This wall closes the inner end of a cargo robot's front hull and carries the pivot on which the rear half rolls; measured from the hull's centreline and inner bottom, the space is 714 mm wide and 301 high, with 3 mm bend radii below, and the pivot's 90 mm spigot sits at height 152 with eight M12 bolts on a 130 circle under a 160 flange. The joint bends it by up to 1.25 kN m, stop lugs at 240 either side and height 207 each bring 6.0 kN acting 40 mm in front of it, and two upright ribs stand behind it at 118 either side. It also takes a braking resistor on M6 screws at 180 either side, height 39, and three sealed M12 x 1.5 cable glands on one side at (145, 117), (160, 152) and (145, 187), outdoors, 100 a year.

The wall has to spread a concentrated bending moment into a thin hull and stay tight. I make it one flat plate of 8 mm S355, laser cut and welded all round, so it needs no folds or tools.

It fills the section, 714 x 301 mm, and its lower corners are cut back 4 mm to clear the hull's bends. The spigot bore is 90.4 mm, so the spigot locates the pivot and the bolts only clamp, through 13.5 mm holes. The furthest of the eight bolts sees about 4 x 1.25 / (8 x 0.13) = 4.8 kN. Between the flange's rim and each rib only about 37 mm of plate is left free at pivot height.

The thickness also gives the gland threads more than four turns of 1.5 mm pitch. Glands and resistor screws therefore go straight into the plate, without nuts. The stop lugs weld to its plain face.

CAD program (build123d, mm):

```python
"""Bulkhead A. z is the height above the ground, with the hull's inner bottom at z = 233; x runs from midway between the two hull halves into the front one."""

import math
from build123d import *

SIDES = (-1, 1)
CLEAR = {3: 3.4, 4: 4.5, 5: 5.5, 6: 6.6, 8: 9, 10: 11, 12: 13.5}  # ISO 273, medium
HULL_W, SHEET = 720, 3
WALL_IN = HULL_W / 2 - SHEET
BOTTOM = 230
FLOOR = 545
BILGE = BOTTOM + SHEET
GASKET = 2
DECK_T = 6
DECK_TOP = FLOOR - SHEET - GASKET
DECK = DECK_TOP - DECK_T
BULKHEAD_X, BULKHEAD_T = 40, 8
ROLL_Z = 385
SPINDLE_PCD = 130
SPINDLE_PILOT = 90
RESISTOR_Z = 272
RESISTOR_BOLT_Y = 180
RESISTOR_GLANDS = [(145, 350), (160, 385)]
CUTOUT_GLAND = (145, 420)


def circle_of(diameter, count, start=0):
    turns = [math.radians(start + 360 * k / count) for k in range(count)]
    return [(diameter / 2 * math.cos(a), diameter / 2 * math.sin(a)) for a in turns]


def both(y, z):
    return [(s * y, z) for s in SIDES]


def span(x0, x1, y0, y1, radius=0):
    """A rectangle between its edges."""
    with BuildSketch() as sketch:
        with Locations(((x0 + x1) / 2, (y0 + y1) / 2)):
            Rectangle(x1 - x0, y1 - y0)
        if radius:
            fillet(sketch.vertices(), radius)
    return sketch.sketch


def dots(points, diameter):
    with BuildSketch() as sketch:
        with Locations(*points):
            Circle(diameter / 2)
    return sketch.sketch


def hull_section():
    """The inside of a tub up to the deck frame. The lower corners clear the bends."""
    with BuildSketch() as sketch:
        add(span(-WALL_IN, WALL_IN, BILGE, DECK))
        chamfer(sketch.vertices().group_by(Axis.Y)[0], 4)
    return sketch.sketch


pilot = SPINDLE_PILOT
pcd = SPINDLE_PCD
holes = [(RESISTOR_GLANDS + [CUTOUT_GLAND], 12), (both(RESISTOR_BOLT_Y, RESISTOR_Z), 6)]

with BuildPart() as part:
    with BuildSketch(Plane.YZ.offset(BULKHEAD_X)):
        add(hull_section())
        with Locations((0, ROLL_Z)):
            Circle(pilot / 2 + 0.2, mode=Mode.SUBTRACT)
            add(dots(circle_of(pcd, 8, 22.5), CLEAR[12]), mode=Mode.SUBTRACT)
        for points, diameter in holes:
            add(dots(points, diameter), mode=Mode.SUBTRACT)
    extrude(amount=BULKHEAD_T)

result = part.part
```
